Beside the main frame of a slewing machine runs a narrow side floor that carries heavy units. This is its front half. One part must serve both sides.

Positions for the left side, from the slew axis (x across, y forward):

- It lies between the frame's web at x −780 and a sill at x −1,298, from y −910 to 890. Cross members 60 mm wide support it at y −910 and 290.
- Left side: a battery tray of 80 kg, fixed with M12 at x −1,040, y −30 and 630.
- Right side, mirrored: a fuel tank of 350 kg when full, fixed with M12 at x 910 and 1,210, y −195 and 775. Its drain plug, 27 mm across, sits at x 1,060, y 40 and is opened from below.
- Units are fitted from above, with nobody underneath.
- Vibration, oil and water. Needed: 12 a year.

Since nobody can hold a nut underneath, the floor itself has the threads. That sets its thickness: 12 mm of S355 gives an M12 screw a full diameter of thread. Strength would ask less. The full tank's 3.4 kN, spread over a metre of the 518 mm span, makes about 9 MPa.

The plate is a rectangle of 518 × 1,800 mm that fills the space between web and sill and is welded to both. It has the battery's two threads and the tank's four, so turning it over makes the other side's floor. Each side leaves some holes unused, and the shop keeps one drawing and one cutting program.

A 60 mm hole lies under the drain plug, wide enough for a socket round its 27 mm collar.

The part in FreeCAD (millimetres):

```python
"""Front wing."""

import FreeCAD as App
import Part
from FreeCAD import Vector

WEB_X = 750
WEB_T = 30
TAIL_Y = -2710
WING_T = 12
BAY = 1200
BAYS = 3
HOUSE_L = BAY * BAYS
SILL_W = 60
HOUSE_X = 1358
TANK_X = 1060
TANKS = (TAIL_Y + BAY / 2, TAIL_Y + HOUSE_L - BAY / 2)
TANK_BOLTS = (300, 970)
DRAIN_Y = -250
BATTERY_AT, BATTERY_BOLTS = (-1040, 300), ((0, -330), (0, 330))
BOTH = (-1, 1)


def corners(size, at=(0, 0)):
    return [(at[0] + a * size[0] / 2, at[1] + b * size[1] / 2) for a in BOTH for b in BOTH]


def shifted(spots, at):
    return [(at[0] + x, at[1] + y) for x, y in spots]


def holes(d, *spots):
    return [Part.makeCylinder(d / 2, WING_T + 2, Vector(x, y, -1)) for x, y in spots]


def wing(start):
    """Half the length of the left side floor."""
    width = HOUSE_X - SILL_W - WEB_X - WEB_T
    return Part.makeBox(width, HOUSE_L / 2, WING_T, Vector(-HOUSE_X + SILL_W, start, 0))


def make_front_wing():
    """Drilled for either side."""
    bolts = holes(12, *shifted(BATTERY_BOLTS, BATTERY_AT), *corners(TANK_BOLTS, (-TANK_X, TANKS[1])))
    drain = holes(60, (-TANK_X, TANKS[1] + DRAIN_Y))
    return wing(TAIL_Y + HOUSE_L / 2).cut(bolts + drain)


result = make_front_wing()
Part.show(result)
```
